- Job: the running surface of a corner wheel on a 16 kg sewer crawler. It grips the curved floor of pipes of 300 to 600 mm bore.
- Datum: the wheel's axis, and the crawler's centre plane (x = 0, outward positive).
- Hub, aluminium: rim 88 mm in diameter from x = 67.5 to 98; a disc rising from there to 135 mm in diameter at x = 64.5; a 135 mm edge from x = 64.5 to 62. The hub ends at x = 98.5, and nothing may stand out beyond it.
- Inboard neighbour: a smaller wheel, its axis 96 mm away, overlaps this one in side view. Its tyre ends at x = 61; its hub and washer, up to 27 mm in diameter, reach on to x = 73.
- The next corner wheel's axis is 192 mm away.
- The belly hangs 49 mm below the axis and must clear the floor by 20 mm.
- Load: up to 80 N of weight, and 9 N m of drive torque at worst.
- Surroundings: wet concrete, silt, grit, sewage.
- Quantity: 1,200 a year.

Grip on wet concrete and resistance to tearing point to natural rubber. Moulding it straight onto the hub needs one simple compression mould and no separate fixing. At 9 N m the bond on the 88 mm rim carries 205 N over 8,400 mm², about 0.02 MPa.

The outside diameter is 152 mm, which leaves 27 mm under the belly. The tyre runs from x = 62 to 98, 1 mm clear of the inner wheel and just inside the hub's end.

A pipe wall meets the tyre at about 14° in a 600 mm bore and 32° in a 300 mm bore. An 18 mm shoulder radius covers both angles, so the tyre never rides on an edge.

Twenty-eight grooves, 4 mm deep, cross the crown to bite through silt. Fourteen of them open into diamond recesses on the outer flank, each with a knob left standing. Every cut runs parallel to the axle, so the mould draws straight off.

The part in CadQuery (millimetres):

```python
"""Tyre, drawn about z: the program's z is the brief's x, outward from the crawler's centre plane."""

import math
import cadquery as cq

WHEEL_R = 76
TYRE_X = 62
RIM_X = 98.5
LUGS = 14


def outline(plane, *corners):
    """A polygon on the workplane through corners (u, v) or (u, v, radius)."""
    points, arcs = [cq.Vector(c[0], c[1]) for c in corners], []
    for k, (corner, p) in enumerate(zip(corners, points)):
        r = corner[2] if len(corner) > 2 else 0
        a, b = (points[k - 1] - p).normalized(), (points[(k + 1) % len(points)] - p).normalized()
        half = a.getAngle(b) / 2
        arc = [p + a * (r / math.tan(half)), p + (a + b).normalized() * (r / math.sin(half) - r), p + b * (r / math.tan(half))] if r else [p]
        arcs.append([(q.x, q.y) for q in arc])
    wire = plane.moveTo(*arcs[0][-1])
    for arc in arcs[1:]:
        wire = wire.lineTo(*arc[0])
        if len(arc) > 1:
            wire = wire.threePointArc(arc[1], arc[2])
    if len(arcs[0]) > 1:
        wire = wire.lineTo(*arcs[0][0]).threePointArc(arcs[0][1], arcs[0][2])
    return wire.close()


def turned(*profile):
    """Revolves an (r, z) profile about z."""
    return outline(cq.Workplane("XZ"), *profile).revolve(360, (0, 0, 0), (0, 1, 0))


def hub_profile():
    """The large hub's outside, from the inner flange to the rim; the tyre is bonded to it."""
    return [(67.5, TYRE_X), (67.5, TYRE_X + 2.5), (44, TYRE_X + 5.5), (44, RIM_X - 0.5)]


tyre = turned(*hub_profile(), (47, RIM_X - 0.5), (WHEEL_R - 10, RIM_X - 9, 22), (WHEEL_R, TYRE_X + 13, 18), (WHEEL_R, TYRE_X, 1.5))

# a diamond groove around a standing knob, and a notch half a pitch further on
base = cq.Workplane("XY", origin=(0, 0, TYRE_X))
diamond = outline(base, (80, -2.2), (73.5, -2.2, 1), (70, -7.2, 1), (63, -7.8, 1), (51, 0, 1), (63, 7.8, 1), (70, 7.2, 1), (73.5, 2.2, 1), (80, 2.2)).extrude(RIM_X - TYRE_X)
base = cq.Workplane("XY", origin=(0, 0, TYRE_X))
knob = outline(base, (57, 0, 1), (64, -4.4, 1), (68.6, -3.9, 1), (71.2, 0, 1), (68.6, 3.9, 1), (64, 4.4, 1)).extrude(RIM_X - TYRE_X)
base = cq.Workplane("XY", origin=(0, 0, TYRE_X))
notch = outline(base, (80, -2.6), (74, -2.2, 1), (66.5, 0, 0.6), (74, 2.2, 1), (80, 2.6)).extrude(RIM_X - TYRE_X)
lug = diamond.cut(knob).union(notch.rotate((0, 0, 0), (0, 0, 1), 180 / LUGS))

tread = lug
for k in range(1, LUGS):
    tread = tread.union(lug.rotate((0, 0, 0), (0, 0, 1), 360 * k / LUGS))
tread = tread.cut(
    turned((0, TYRE_X), (WHEEL_R - 4, TYRE_X), (WHEEL_R - 4, TYRE_X + 12, 15), (WHEEL_R - 12.5, RIM_X - 12, 19), (45, RIM_X - 2.5), (0, RIM_X - 2.5))
)

result = tyre.cut(tread)
```
